A robot's 17 mm cable bundle leaves a cast tunnel and runs under a cover to the shoulder axis; this part is the duct's back wall and carries the cover. From that axis, u runs down the duct, 50° below level, and v square to it, upward. The tunnel mouth, 100 x 86 mm with level and upright sides, is centred on (264, 3), with M8 threads at (207, -25), (246, -57), (282, 64) and (320, 32). The cover's rim has corners at (355, 20), (262, -91), (-10, -66), (-54, -29), (-58, 19), (-18, 67) and (265, 96), and M6 screws at (62, -58), (62, 61), (196, -70) and (196, 75). At the axis the arm turns behind the part, with an 82 mm cable bore and a rubber lip that rubs at up to 108 mm diameter. Two M6 clips, their eyes 17 mm from the bundle, hold it on v = 0. IP54; 1,500 yearly.

The part is flat and full of holes, so it is laser-cut from mild steel S235, tapped and painted. It is held only at the tunnel and reaches some 265 mm beyond the nearest screw, past the axis. I make it 6 mm thick for that overhang, which also gives its six M6 threads one diameter of engagement.

Its outline follows the cover's rim, with 6 mm corner radii. The hole at the axis is 84 mm, 1 mm clear of the cable bore all round, and leaves an unbroken track for the rubber lip.

The window is 92 x 78 mm, 4 mm inside the tunnel mouth on every side. Its cut edge could chafe the bundle, so one clip sits at u = 196, just before the window's nearest corner at u = 204, and holds the bundle off it. The other sits at u = 146. Four 9 mm holes take the M8 screws.

The part in CadQuery (millimetres):

```python
"""Duct plate."""

import math
import cadquery as cq

PY = (0, 1, 0)


def sin(angle):
    return math.sin(math.radians(angle))


def cos(angle):
    return math.cos(math.radians(angle))


def grid_of(us, vs):
    return [(u, v) for u in us for v in vs]


def box_of(u0, u1, v0, v1):
    return [(u0, v0), (u1, v0), (u1, v1), (u0, v1)]


def facets_on(plane, facets):
    """Flat faces (outward way, a point), as seen from a cover's seam."""
    seen = []
    for way, at in facets:
        out = cq.Vector(*way).normalized()
        local = cq.Vector(out.dot(plane.xDir), out.dot(plane.yDir), out.dot(plane.zDir))
        seen.append((local, plane.toLocalCoords(cq.Vector(*at))))
    return seen


def footprint(facets):
    """The outline in which a faceted cover meets its seam."""
    points = [cq.Vector(*c) for c in box_of(-900, 900, -900, 900)]
    for way, at in facets:
        kept = []
        for a, b in zip(points, points[1:] + points[:1]):
            da, db = way.dot(a - at), way.dot(b - at)
            if da <= 0:
                kept.append(a)
            if da * db < 0:
                kept.append(a + (b - a) * (da / (da - db)))
        points = kept
    return [(p.x, p.y) for p in points]


SHOULDER_X, SHOULDER_Z = 150, 565
CLEAR = {3: 3.4, 4: 4.5, 5: 5.5, 6: 6.6, 8: 9, 10: 11, 12: 13.5, 16: 17.5, 20: 24}
ARM_BUNDLE = 17
CLIP_REACH = ARM_BUNDLE / 2 + 8.5
TUNNEL_END = 222
TUNNEL_SCREWS = grid_of((-80, 36), (340, 390))
DUCT_SLOPE, DUCT_PLATE_T = 50, 6
DUCT_X_DIR = (-cos(DUCT_SLOPE), 0, -sin(DUCT_SLOPE))
DUCT_PLANE = cq.Plane((SHOULDER_X, TUNNEL_END, SHOULDER_Z), DUCT_X_DIR, PY)
DUCT_SEAM = cq.Plane((SHOULDER_X, TUNNEL_END + DUCT_PLATE_T, SHOULDER_Z), DUCT_X_DIR, PY)
DUCT_FACETS = facets_on(DUCT_SEAM, [
    (PY, (0, 302, 0)), ((0, 0.05, -1), (0, 220, 306)), ((-1, 0.05, 0), (-94, 220, 0)), ((-0.64, 0.05, 0.66), (-94, 220, 424)), ((0, 0.05, 1), (0, 220, 622)),
    ((0.7, 0.05, 0.7), (190, 220, 605)), ((1, 0.05, 0), (207, 220, 0)), ((0.82, 0.05, -0.57), (207, 220, 530)), ((0.6, 1, 0.7), (150, 296, 565)), ((0.82, 1, -0.57), (110, 302, 450)), ((-0.64, 1, 0.66), (20, 302, 495))])
DUCT_FOOT = footprint(DUCT_FACETS)
DUCT_SCREWS = [(62, -58), (62, 61), (196, -70), (196, 75)]
DUCT_WINDOW = box_of(-72 + 4, 28 - 4, 322 + 4, 408 - 4)
DUCT_CLAMP = (146, CLIP_REACH)
WINDOW_CLAMP = (196, CLIP_REACH)  # holds the bundle off the window's edge


def flat(spots):
    return [DUCT_PLANE.toLocalCoords(cq.Vector(x, TUNNEL_END, z)).toTuple()[:2] for x, z in spots]


window = (
    cq.Workplane("XY")
    .polyline(flat(DUCT_WINDOW)).close()
    .extrude(DUCT_PLATE_T)
    .edges("|Z").fillet(3)
)

result = (
    cq.Workplane("XY")
    .polyline(DUCT_FOOT).close()
    .extrude(DUCT_PLATE_T)
    .edges("|Z").fillet(6)
    .faces(">Z").workplane(origin=(0, 0, 0))
    .pushPoints(flat(TUNNEL_SCREWS)).hole(CLEAR[8])
    .pushPoints([*DUCT_SCREWS, DUCT_CLAMP, WINDOW_CLAMP]).hole(6)
    .pushPoints([(0, 0)]).hole(84)
    .cut(window)
)
```
